Plastic end panels close the front and back of an outdoor robot. Six small parts like this one join them to the frame.
- The frame offers a level plate. An M4 x 12 screw comes up through it from below, its axis 30 mm from the panel. Once the panel is on, nobody can reach the top side.
- The panel is 4 mm ABS. Its inner face leans 5° outward from upright, away from the screw, and must not be pierced. Behind the middle bracket of each panel runs the edge of a field that is raised 2 mm outward, away from the leg: at the front it begins 18 mm above the plate, at the back it ends 12 mm above it.
- Three brackets share a panel of about 3 kg with its fittings. Shocks of 5 g give 50 N on each.
- Damp air, -20 to 50 °C.
- 360 a year.

One angle, bent once, answers this: a foot on the plate and a leg against the panel. The leg is bonded, as the panel may not be pierced. It opens to 95°, so it lies flat on the leaning wall.

5052-H32 sheet, 2 mm thick, bends without cracking at a 2 mm inside radius and needs no paint in damp air. The bracket is 30 mm wide. Its 26 mm leg gives the glue about 670 mm². At the two middle brackets the raised field leaves only some 14 mm of the leg's height touching the panel, or about 420 mm². Even that is hardly loaded by 50 N: 0.12 MPa.

The foot is 40 mm long, with a 5.4 mm hole 30 mm from the panel. A clinch nut pressed in there holds the M4 thread, so the screw needs no hand above. At the hole the load bends the foot with 50 N × 30 mm / 16.4 mm³ = 91 MPa, less than half of yield.

The model, in CadQuery:

```python
"""Panel bracket."""

import math
import cadquery as cq

TUB_DRAFT = 5
CLINCH = {4: (5.4, 7.9, 2), 6: (8.7, 11, 4)}  # hole, body, height
BRACKET_W, BRACKET_T, BRACKET_FOOT, BRACKET_LEG, BRACKET_HOLE = 30, 2, 40, 26, 30


def tan(degrees):
    return math.tan(math.radians(degrees))


def polar(radius, degrees):
    return radius * math.cos(math.radians(degrees)), radius * math.sin(math.radians(degrees))


lean = TUB_DRAFT
hole = CLINCH[4][0]

(dy, dz), inner = polar(1, 90 - lean), BRACKET_T * tan(45 - lean / 2)
tip = (dy * BRACKET_LEG, dz * BRACKET_LEG)
section = [
    (-BRACKET_FOOT, 0),
    (0, 0),
    tip,
    (tip[0] - dz * BRACKET_T, tip[1] + dy * BRACKET_T),
    (-inner, BRACKET_T),
    (-BRACKET_FOOT, BRACKET_T),
]
bracket = (
    cq.Workplane("YZ")
    .polyline(section)
    .close()
    .extrude(BRACKET_W / 2, both=True)
    .edges("|X")
    .edges(cq.selectors.NearestToPointSelector((0, 0, 0)))
    .fillet(2 * BRACKET_T)
    .edges("|X")
    .edges(cq.selectors.NearestToPointSelector((0, -inner, BRACKET_T)))
    .fillet(BRACKET_T)
)
bracket = bracket.cut(
    cq.Workplane("XY").center(0, -BRACKET_HOLE).circle(hole / 2).extrude(BRACKET_T)
)

result = bracket
```
